An inspection drone has a two-lens range finder in the nose of its cover. This part closes the opening and keeps the module in place.

- Recess in the cover's face: 24.2 × 13.2 mm, corner radius 3.1, 1.5 deep.
- Behind it, centred, is the module's pocket, 21.4 × 11.4 mm. The module's face lies 1.3 mm below the cover's face and has to be held there.
- Two lenses, 10.8 mm apart on the long centre line. Each is a dome 7 mm across at the module's face, standing 1.6 mm out of it.
- Both lenses need a free view forward, and should not be the first thing to touch a flat wall.
- Dust, drips, frequent wiping.
- 200 a year.

The part bears on the module, not on the recess's floor, so the module cannot rattle. It is therefore 1.3 mm thick, flush with the cover, and glue fills the 0.2 mm left behind its edge. The outline is 24 × 13 mm, 0.1 mm clear all round.

Each lens looks through an 8.4 mm hole, which leaves 0.7 mm round the dome and a 2.4 mm web between the holes. The domes end 0.3 mm proud of the cover. A raised ring round each hole stands 0.4 mm proud, so a flat wall meets the ring first.

For 200 a year it is printed in ASA, solid and lying on its flat back. Layers of 0.1 mm resolve the low rings, and nothing overhangs.

The part in build123d (millimetres):

```python
"""Sensor bezel. Lies flush in the cover's face, and holds the range finder in.

Drawn where it sits on the aircraft: the cover's face is at y = -87, forward is -y, and the middle between the lenses is at x = 0, z = 123."""

from build123d import *

HUMP_FRONT = -87
BEZEL, BEZEL_T, BEZEL_R, EYES, EYES_Z = (24, 13), 1.3, 3, 10.8, 123
EYE_D, EYE_RIM = 8.4, (10.4, 0.4)


def across(y):
    """Sketch in x and z; it looks toward the nose."""
    return Plane.XZ.offset(-y)


def shape(corners, plane=Plane.XY, grow=0):
    """A sketch through corners (u, v) or (u, v, radius)."""
    with BuildSketch(plane) as sketch:
        Polygon(*[c[:2] for c in corners], align=None)
        for c in corners:
            if len(c) > 2:
                fillet(sketch.vertices().sort_by_distance((c[0], c[1], 0))[0], c[2])
        if grow:
            offset(amount=grow)
    return sketch.sketch


def oblong(us, vs, plane=Plane.XY, r=0):
    """A rectangle between two values of u and two of v."""
    return shape([(us[i], vs[j], r)[:3 if r else 2] for i, j in ((0, 0), (1, 0), (1, 1), (0, 1))], plane)


def discs(places, d, plane=Plane.XY):
    with BuildSketch(plane) as sketch:
        with Locations(*places):
            Circle(d / 2)
    return sketch.sketch


def span(size, middle=0):
    return middle - size / 2, middle + size / 2


CUT = Mode.SUBTRACT


def bezel_outline(play=0):
    return oblong(span(BEZEL[0] + 2 * play), span(BEZEL[1] + 2 * play, EYES_Z), across(HUMP_FRONT), BEZEL_R + play)


EYE_PLACES = [(x, EYES_Z) for x in span(EYES)]

with BuildPart() as bezel:
    extrude(bezel_outline(), amount=-BEZEL_T)
    extrude(discs(EYE_PLACES, EYE_RIM[0], across(HUMP_FRONT)), amount=EYE_RIM[1])
    extrude(discs(EYE_PLACES, EYE_D, across(HUMP_FRONT)), amount=BEZEL_T, both=True, mode=CUT)

result = bezel.part
```
